A sensor head tilts its camera pods on a hollow 20 mm cross shaft. One upright on each side bears that shaft; I want a single part for both, 300 a year. Datum: the tilt axis and the upright's inner face.

- It stands on a flat base plate 56 mm below the axis and must be located exactly.
- The bearing is 20 × 32 × 7 mm. A rotating hub's face begins 11 mm outside the inner face; a nose on it, 23.5 mm across, reaches in to 9 mm and bears on the bearing's inner ring.
- On one side a worm, 18 mm across, runs fore and aft 28 mm below the axis and just touches the plane of the inner face. A wheel there carries a 3 mm pin at 16 mm radius, which reaches to 0.4 mm from that plane. It hangs down when the pods are level and must be stopped at 95 degrees each way, with up to 220 N.
- On the other side a light barrier needs two M3 threads, 18 mm apart and 20 mm above the axis, on a face 3 mm further in.

One shape has to serve two different sides, so it carries the features of both. It is milled from 6061, 9 mm thick, 40 mm wide and 81 mm high.

The bearing's seat is bored from outside, 7 mm deep, with a 2 mm lip behind it. The bearing then ends flush, 9 mm out, where its inner ring meets the hub's nose; the outer ring and the cheek stay 2 mm from the hub's face.

A pad 3 mm thick covers the inner face from 3 mm above the axis upward. On the worm's side its lower edge is the tilt stop: the pin's own radius brings it into contact about 5 degrees past level, on either side, which makes 95 degrees. On the other side the same pad is the light barrier's seat and has its two threads.

A groove, 14 mm high and 2 mm deep, gives the worm its clearance. The lower edge has two 3 mm dowel holes between two M3 threads, so the cheek is located and pulled down from under the base plate.

CAD program (CadQuery, mm):

```python
"""Tilt cheek. Bears the cross shaft; its pad is the tilt's stop on one side and carries the sensor on the other, and its groove clears the worm"""

import cadquery as cq


def both_halves(points):
    """An outline that is symmetric about X, from its upper half."""
    return [*points, *[(x, -y, *radius) for x, y, *radius in reversed(points) if y]]


LEAD_IN = 0.5
PRESS = 0.01  # interference of the bearing's outer ring in its seat
PITCH = {3: 0.5, 4: 0.7, 5: 0.8, 6: 1.0, 8: 1.25, 12: 1.75}
SMALL_DOWEL_SLIP = 3.03
TILT_AHEAD = 18
WORM_CENTRES = 28.05
WORM_Z = -WORM_CENTRES
HEAD_BEARING = (20, 32, 7)
TILT_VANE_R = 18
SENSOR_REACH = 4
SENSOR_SCREWS = both_halves([(-6, 9)])
CHEEK_SENSOR_SCREWS = [(y, TILT_VANE_R - SENSOR_REACH - x) for x, y in SENSOR_SCREWS]
CHEEK_PAD = 3
CHEEK_TOP = 25
WORM_RELIEF = (14, 2)
PLATE_TOP, PLATE_HALF = -56, 49
TILT_CHEEK_Y = 40
WALL_SCREWS = {"cheek": [(TILT_AHEAD - 13, 44), (TILT_AHEAD + 13, 44)]}
WALL_DOWELS = {"cheek": [(TILT_AHEAD - 6, 44), (TILT_AHEAD + 6, 44)]}


def block(width, y0, y1, z0, z1):
    return cq.Workplane("XY", origin=(0, y0, z0)).box(width, y1 - y0, z1 - z0, centered=(True, False, False))


def drill(part, plane, places, diameter, depth):
    return part.copyWorkplane(plane).pushPoints(places).hole(diameter, depth)


def tap(part, plane, places, size, depth):
    """Blind threads, with their core holes two pitches deeper."""
    part = drill(part, plane, places, size, depth)
    return drill(part, plane, places, round(size - PITCH[size] + 0.01, 1), depth + 2 * PITCH[size])


half, thick, (groove, depth) = HEAD_BEARING[1] / 2 + 4, PLATE_HALF - TILT_CHEEK_Y, WORM_RELIEF
face = cq.Workplane("XY", origin=(0, 0, thick))
foot = cq.Workplane("XZ", origin=(0, PLATE_TOP, 0))
screws = [(x - TILT_AHEAD, y - TILT_CHEEK_Y) for x, y in WALL_SCREWS["cheek"]]
dowels = [(x - TILT_AHEAD, y - TILT_CHEEK_Y) for x, y in WALL_DOWELS["cheek"]]

part = (
    block(2 * half, PLATE_TOP, CHEEK_TOP, -CHEEK_PAD, thick)
    .edges("|Z and <Y").fillet(2)
    .edges("|Z and >Y").fillet(6)
    .cut(block(2 * half, PLATE_TOP, CHEEK_PAD, -CHEEK_PAD, 0))
    .cut(block(2 * half, WORM_Z - groove / 2, WORM_Z + groove / 2, 0, depth))
)

# A bore that fits, with its lead-in.
part = drill(part, face, [(0, 0)], HEAD_BEARING[1] - PRESS, HEAD_BEARING[2])
part = part.edges(cq.selectors.NearestToPointSelector((0, 0, thick))).chamfer(LEAD_IN)
part = drill(part, face, [(0, 0)], HEAD_BEARING[1] - 3, thick + CHEEK_PAD)

part = drill(part, face, CHEEK_SENSOR_SCREWS, 3, thick + CHEEK_PAD)
part = tap(part, foot, screws, 3, 8)
part = drill(part, foot, dowels, SMALL_DOWEL_SLIP, 6)

result = part
```
